Under a drone, a lengthwise keel 40 mm wide hangs from two cross tubes, and each crossing needs a piece that holds the two together; that makes 80 a year, used outdoors. The tube is drawn to 46 mm, up to 0.3 over, and rests on the keel's flat top. From the tube's axis the keel has M6 screws coming up at 33 mm to each side, with 12 mm of thread above its top face. Battery trays leave 41 mm free along the tube, and the keel may pull down with 910 N at each crossing.

The keel hangs, so the piece goes over the tube and the screws pull the keel up to it. It is an arch milled from 6061, 40 mm along the tube to match the keel, which leaves 0.5 mm to each tray.

The seat is 46.4 mm, so the largest tube passes, and it is set 0.2 mm low, so its crown still lies on a 46 mm tube. The feet end 0.5 mm above the keel. This gap lets the screws clamp the tube instead of closing metal on metal.

The crown is 7 mm thick and tops out 30 mm above the axis. The feet spread to 84 mm, which leaves 6 mm outside each M6 thread. The threads are 15 mm deep. Each screw carries 455 N of the pull, little for an M6, so its clamping force governs. The tube first bears at the crown alone, so this force bends the crown, a section of 40 x 7 mm, over a lever of 33 mm. At the 10 N m usual for an M6 it is 8.3 kN, which makes 840 MPa, and 6061-T6 yields at 240. The seat's sides would close on the tube and take a part of that, but I don't count on it. The screws must therefore be tightened to only 2 N m, with thread locker: 1.7 kN each makes 170 MPa, and the two still clamp with 3.3 kN against the pull of 910 N.

The model, in CadQuery:

```python
"""Keel saddle, about the tube's axis, which is Z; Y is up."""

import math
import cadquery as cq

TUBE_RAW_D = 46
KEEL_W = 40
SADDLE_W, SADDLE_R, SADDLE_FOOT, SADDLE_GAP, SADDLE_PLAY, SADDLE_SCREW_AT, SADDLE_TAP = 84, 30, 24, 0.5, 0.4, 33, 15
PITCH = {3: 0.5, 4: 0.7, 5: 0.8, 6: 1, 8: 1.25, 10: 1.5, 12: 1.75}
CORE = {3: 2.5, 4: 3.3, 5: 4.2, 6: 5, 8: 6.8, 10: 8.5, 12: 10.2}


def polar(radius, angle):
    return radius * math.cos(math.radians(angle)), radius * math.sin(math.radians(angle))


def drill_depth(d, depth):
    return depth + 3 * PITCH[d]


SADDLE_SOLE = SADDLE_GAP - TUBE_RAW_D / 2  # the gap lets the screws draw the tube down


def saddle_outline():
    """The seat's crown lies on the tube; its sides pass the largest tube that is drawn."""
    r, w, top = (TUBE_RAW_D + SADDLE_PLAY) / 2, SADDLE_W / 2, SADDLE_SOLE + SADDLE_FOOT
    corner_r = 6
    x, y = w - corner_r, top - corner_r

    # direction from each centre to the line that touches both the corner and the crown
    way = math.degrees(math.atan2(-y, -x) - math.acos((corner_r - SADDLE_R) / math.hypot(x, y)))
    mid_x, mid_y = polar(corner_r, way / 2)
    end_x, end_y = polar(corner_r, way)
    crown_x, crown_y = polar(SADDLE_R, way)
    seat_y = -SADDLE_PLAY / 2

    return (
        cq.Workplane("XY")
        .moveTo(r, SADDLE_SOLE)
        .lineTo(w, SADDLE_SOLE)
        .lineTo(w, y)
        .threePointArc((x + mid_x, y + mid_y), (x + end_x, y + end_y))
        .lineTo(crown_x, crown_y)
        .threePointArc((0, SADDLE_R), (-crown_x, crown_y))
        .lineTo(-x - end_x, y + end_y)
        .threePointArc((-x - mid_x, y + mid_y), (-w, y))
        .lineTo(-w, SADDLE_SOLE)
        .lineTo(-r, SADDLE_SOLE)
        .lineTo(-r, seat_y)
        .threePointArc((0, seat_y + r), (r, seat_y))
        .close()
    )


width = KEEL_W
screw = 6
screws = [(s * SADDLE_SCREW_AT, 0) for s in (-1, 1)]

result = (
    saddle_outline()
    .extrude(width / 2, both=True)
    # blind threads, going up from the sole
    .copyWorkplane(cq.Workplane("XZ", origin=(0, SADDLE_SOLE, 0)))
    .pushPoints(screws)
    .circle(screw / 2)
    .cutBlind(-SADDLE_TAP)
    .pushPoints(screws)
    .circle(CORE[screw] / 2)
    .cutBlind(-drill_depth(screw, SADDLE_TAP))
)
```
